End piece of the longest finger on a robot hand, between the finger's middle joint and its rubber tip.

Datum: the middle joint's axis, z toward the tip, y to the back of the finger.

- The bone before it ends in a fork with a 9.5 mm gap and a fixed 2 mm pin, on which this part swings from 0 to 89° toward the palm. That bone is 16 mm wide and rounded to 7.5 mm about the joint.
- A link, 1.5 mm thick, lies in the finger's middle plane and bends the part. It turns on a 2 mm pin, 8 mm long and knurled to 2.08 mm at both ends, held midway across this part, at (y, z) = (3.7, −3.5).
- Rubber tip, glued on: 13 mm across and 14 mm long, with a 6 mm socket 7.2 mm deep; it ends at z = 44.
- Load: 10 N square to the tip's end, which puts up to 160 N on the link.
- 300 a year.

With 300 a year and a slot, a tongue and a peg in one small body, I sinter it in PA12 and drill only the pin holes.

The root is a tongue 9 mm wide, which has 0.25 mm on each side in the fork. It is rounded to 7.2 mm about the joint. A 2 mm slot splits it for the link, so the link pushes in the middle and does not twist the finger. Each cheek is 3.5 mm thick, and the 8 mm pin, sunk 0.5 mm at each end, bears on 3 mm of it: 160 N on two cheeks and a 2 mm pin is 160 / (2 × 3 × 2) = 13 MPa, which nylon carries.

The joint's hole is 2.1 mm, because the bone turns on that pin. The link pin's hole is 2 mm, because its pin must stay put.

The full width starts 8.1 mm from the axis, just clear of the rounded fork. From 16 × 14.6 mm the body tapers to 13.4 × 13.2 mm at z = 30, where the rubber begins. A 6 mm peg, 7 mm long, centres the tip, and glue holds it.

The model, in build123d:

```python
"""Long distal bone."""

from build123d import *

UP = (Align.CENTER, Align.CENTER, Align.MIN)
FLIP = Rot(180, 0, 0)
FINGER = 16
FINGER_THICK = 15
PLAY = 0.25
DISTALS = {"Long": 44, "Middle": 40, "Short": 33}
PAD = 13
PAD_LONG = 14
PAD_PEG = 6
PIN = 2
PIN_BORE = 2.1
TENDON = (3.7, -3.5)
FINGER_LINK = 1.5


def tap(threads):
    """Cuts plain round holes, each (diameter, place of its mouth, depth), into the piece being built."""
    add([Solid.make_cylinder(d / 2, depth, Plane(at * FLIP)) for d, at, depth in threads], mode=Mode.SUBTRACT)


def across(y, z):
    """A place on a finger's middle plane whose z runs along its pins."""
    return Pos(0, y, z) * Rot(0, 90, 0)


def pin_holes(wide, *holes, at=Location()):
    """Holes (diameter, (y, z)) across a piece of that width."""
    return [(d, at * across(*spot) * Pos(0, 0, wide / 2), wide) for d, spot in holes]


def distal_holes():
    return pin_holes(9, (PIN_BORE, (0, 0)), (PIN, TENDON))


length = DISTALS["Long"]

root, end = FINGER_THICK / 2 + 0.6, length - PAD_LONG
with BuildPart() as bone:
    for z, wide, thick, corner in ((root, FINGER, FINGER_THICK - 0.4, 5), (end, PAD + 0.4, PAD + 0.2, PAD / 2 - 0.3)):
        with BuildSketch(Plane.XY.offset(z)):
            RectangleRounded(wide, thick, corner)
    loft()
    with BuildSketch(Plane.YZ):
        Circle(7.2)
        Rectangle(13, root, align=(Align.CENTER, Align.MIN))
    extrude(amount=9 / 2, both=True)
    with Locations((0, 0, end)):
        Cylinder(PAD_PEG / 2, 7, align=UP)
    Box(FINGER_LINK + 2 * PLAY, 30, 15, mode=Mode.SUBTRACT)
    tap(distal_holes())

result = bone.part
```
